- Inside a steel cabinet door, this piece meets the magnet of a push latch, which holds the door shut and pushes it open.
- Datum: the point on the door skin's inner face in line with the magnet's axis.
- The magnet is 10 mm in diameter. With the door shut, its face stands 16.8 mm from the skin.
- The door's side flange has its inner face 9.3 mm to one side of the axis. On the other side 40 mm is free; up and down, 30 mm each way.
- Pull and push: 12 N along the axis.
- The skin is 1.2 mm mild steel, and its outside must show no fastener.
- 400 a year.

The magnet has to grip the piece itself, which rules out aluminium and austenitic stainless steel. DC01 is magnetic and spot-welds to the door's skin, so nothing shows outside.

A Z-fold in 2 mm sheet bridges the 16.8 mm. An 18 mm foot lies on the skin, a web stands up, and a 20 mm shelf faces the magnet. The shelf runs from 12.5 mm on the free side of the axis to 7.5 mm on the other, so the whole 10 mm magnet lands on it and 1.8 mm stays free to the door's flange.

At 36 mm wide, the shelf carries 12 N × 12.5 mm = 150 N mm on a section of 24 mm³, about 6 MPa, so it won't flex as the latch trips. The piece is laser cut and folded twice on the press brake, and needs no holes.

The part in build123d (millimetres):

```python
"""Strike. The origin lies on the skin's inner face, 7.5 mm from the magnet's axis toward the door's side flange; x points to that flange, z from the skin to the magnet."""

from build123d import *

PANEL = 1.2
DOOR_DEEP = 18
STRIKE_T = 2
X = Vector(1, 0, 0)
Y = Vector(0, 1, 0)
Z = Vector(0, 0, 1)


def folded(along, start, end, t, *path, radii=None):
    """A strip of sheet from start to end along X or Y. One face follows the path; the metal lies to its left."""
    face = [Vector(p) for p in path]
    left = [Z.cross(b - a).normalized() for a, b in zip(face, face[1:])]
    back = [p + (a + b) * t / (1 + a.dot(b)) for p, a, b in zip(face, left[:1] + left, left + left[-1:])]
    with BuildSketch(Plane.YZ.offset(start) if along == X else Plane.XZ.offset(-start)) as section:
        Polygon(*face, *back[::-1], align=None)
        for k, r in enumerate(radii or [t] * (len(path) - 2), 1):
            inside, outside = (back[k], face[k]) if left[k - 1].cross(left[k]).Z > 0 else (face[k], back[k])
            fillet(section.vertices().sort_by_distance(inside)[0], r)
            fillet(section.vertices().sort_by_distance(outside)[0], r + t)
    extrude(section.sketch, end - start, dir=along)


with BuildPart() as part:
    folded(Y, -18, 18, STRIKE_T, (-38, 0), (-20, 0), (-20, DOOR_DEEP - PANEL - STRIKE_T), (0, DOOR_DEEP - PANEL - STRIKE_T))

result = part.part
```
